- Crossbar under a drone's battery cage. A pair of them carries the payload and ties the left and right legs together.
- Datum: middle of the bar; x runs across the aircraft.
- Above: a flat floor plate, 2.5 mm thick, which ends at x ±146. It has 3.3 mm holes at x ±121.
- M5 bolts at x ±138 go up through bar and plate into the legs' lugs. They are tightened from below with a straight key.
- Payload: M4 screws from below at x ±50.
- Loads: 25 N of payload on each bar in flight; in a hard landing about 1 kN at each lug.
- Quantity: 1,000 a year. Outdoors, wet grass.

The landing loads the bar far more than the payload does, and a closed section gives stiffness for little weight. I saw it from 15 x 15 x 1.5 mm box section in aluminium 6061-T6. A landing should stress it to about 120 MPa, well under its yield near 275 MPa; this is to be tested.

The ends are cut at 45°: the top is 292 mm long and reaches the plate's edge, the bottom 262 mm. The bottom wall therefore ends at x 131, and the M5 bolts at x 138 are open from below. Their heads clamp only the top wall, so tightening doesn't crush the box.

Rivets at x ±121 hold the bar to the plate before the M5 bolts go in. A 1.5 mm wall is too thin for an M4 thread, so 6 mm holes in the bottom wall take rivet nuts. The bar is anodised.

The part in FreeCAD (millimetres):

```python
"""Cage bearer. A box section under the floor plate, from edge to edge; the payload bolts to the two bearers by four M4 on 100 x 122."""

import FreeCAD as App
import Part
from FreeCAD import Vector

M5_CLEAR = 5.5
RIVET_HOLE = 3.3
WING_X = 146
CAGE_BOLT_X = 138                                   # M5 bolts into the legs' lugs
BEARER, BEARER_RIVET_X, PAYLOAD_X, RIVET_NUT_HOLE = (15, 1.5), 121, 50, 6


def peg(at, d, z0, z1):
    """An upright cylinder that is d across, from z0 up to z1."""
    return Part.makeCylinder(d / 2, z1 - z0, Vector(*at, z0))


side, wall = BEARER
half = side / 2
inner = side - 2 * wall

# The ends slope inward at 45 degrees from the top edge
profile = Part.makePolygon([
    Vector(-WING_X, -half, half),
    Vector(WING_X, -half, half),
    Vector(WING_X - side, -half, -half),
    Vector(-WING_X + side, -half, -half),
    Vector(-WING_X, -half, half),
])
bearer = Part.Face(profile).extrude(Vector(0, side, 0))
bearer = bearer.cut(Part.makeBox(2 * WING_X, inner, inner, Vector(-WING_X, -inner / 2, -inner / 2)))

holes = [peg((s * x, 0), d, half - wall, half) for x, d in ((BEARER_RIVET_X, RIVET_HOLE), (CAGE_BOLT_X, M5_CLEAR)) for s in (1, -1)]
holes += [peg((x, 0), RIVET_NUT_HOLE, -half, 0) for x in (PAYLOAD_X, -PAYLOAD_X)]
bearer = bearer.cut(holes)

result = bearer.removeSplitter()
Part.show(result)
```
